- Through the underside of a robot's foot the fitter reaches a motor and its belt. This part closes that way in.
- It lies in a recess 4.5 mm deep. Measured from the robot's vertical axis, the recess has the corners (x, y, radius): (±64, -63, 48), (±64, 24, 48), (±41, 87, 19).
- Threads: six blind M3 in the recess's floor, at (±45, -45), (±59, 8) and (±38.5, 77).
- A sponge gasket, held at 1 mm by steel rings at the screws, lies between it and the recess's floor and pushes back with 0.05 MPa on a band about 9 mm wide.
- The foot stands flat on a floor plate. Nothing here may touch that plate, screw heads included.
- Spilled alcohol and water can creep under the foot and stay there.
- Quantity: 300 a year.

Liquid can stand under the foot unseen, so I use bare stainless 304, passivated, with no paint to creep under.

The depth decides the thickness: 4.5 less 1 for the gasket leaves 3.5. A 3 mm sheet stays 0.5 clear of the floor plate. It is also stiff enough. Over the longest gap between screws, 90 mm, the gasket's 0.45 N/mm bows a 20 mm strip by about 0.04 mm, little against a squeeze of 0.5.

No screw head may stand proud, so the six holes are countersunk for M3: 3.4 through and 6.7 at the mouth.

The outline follows the recess with 0.4 mm of play all round, which lets the plate drop in without being forced.

Outline and holes suit a laser, and the countersinks are made in a drilling jig. A press tool would not pay at this volume.

The part in FreeCAD (millimetres):

```python
"""Bottom plate, drawn upside down: z = 0 is the face on the gasket, and the countersunk face at z = 3 looks down at the floor plate. The robot's axis passes through the origin."""

import math

import FreeCAD as App
import Part
from FreeCAD import Vector


def outline(corners):
    """A face from (x, y, radius) corners."""
    points = [Vector(x, y, 0) for x, y, radius in corners]
    arcs = []
    for i, (x, y, radius) in enumerate(corners):
        corner = points[i]
        back = (points[i - 1] - corner).normalize()
        ahead = (points[(i + 1) % len(points)] - corner).normalize()
        half = back.getAngle(ahead) / 2
        inward = (back + ahead).normalize()
        start = corner + back * (radius / math.tan(half))
        middle = corner + inward * (radius / math.sin(half) - radius)
        end = corner + ahead * (radius / math.tan(half))
        arcs.append((start, middle, end))

    edges = []
    for i, (start, middle, end) in enumerate(arcs):
        edges.append(Part.Arc(start, middle, end).toShape())
        edges.append(Part.LineSegment(end, arcs[(i + 1) % len(arcs)][0]).toShape())
    return Part.Face(Part.Wire(edges))


CLEARANCE = {3: 3.4, 4: 4.5, 5: 5.5}
COUNTERSINK = {3: 6.72, 4: 8.96}  # ISO 10642
BOTTOM_SHEET = 3
HATCH_SEAT = [(-64, -63, 48), (64, -63, 48), (64, 24, 48), (41, 87, 19), (-41, 87, 19), (-64, 24, 48)]
HATCH_SCREWS = [(side * x, y) for side in (-1, 1) for x, y in ((45, -45), (59, 8), (38.5, 77))]


part = outline(HATCH_SEAT).makeOffset2D(-0.4).extrude(Vector(0, 0, BOTTOM_SHEET))
for x, y in HATCH_SCREWS:
    part = part.cut(Part.makeCylinder(CLEARANCE[3] / 2, BOTTOM_SHEET + 2, Vector(x, y, -1)))
    # 90 degree countersink: as deep as its radius
    sink = COUNTERSINK[3] / 2
    part = part.cut(Part.makeCone(sink, 0, sink, Vector(x, y, BOTTOM_SHEET), Vector(0, 0, -1)))

result = part
Part.show(result)
```
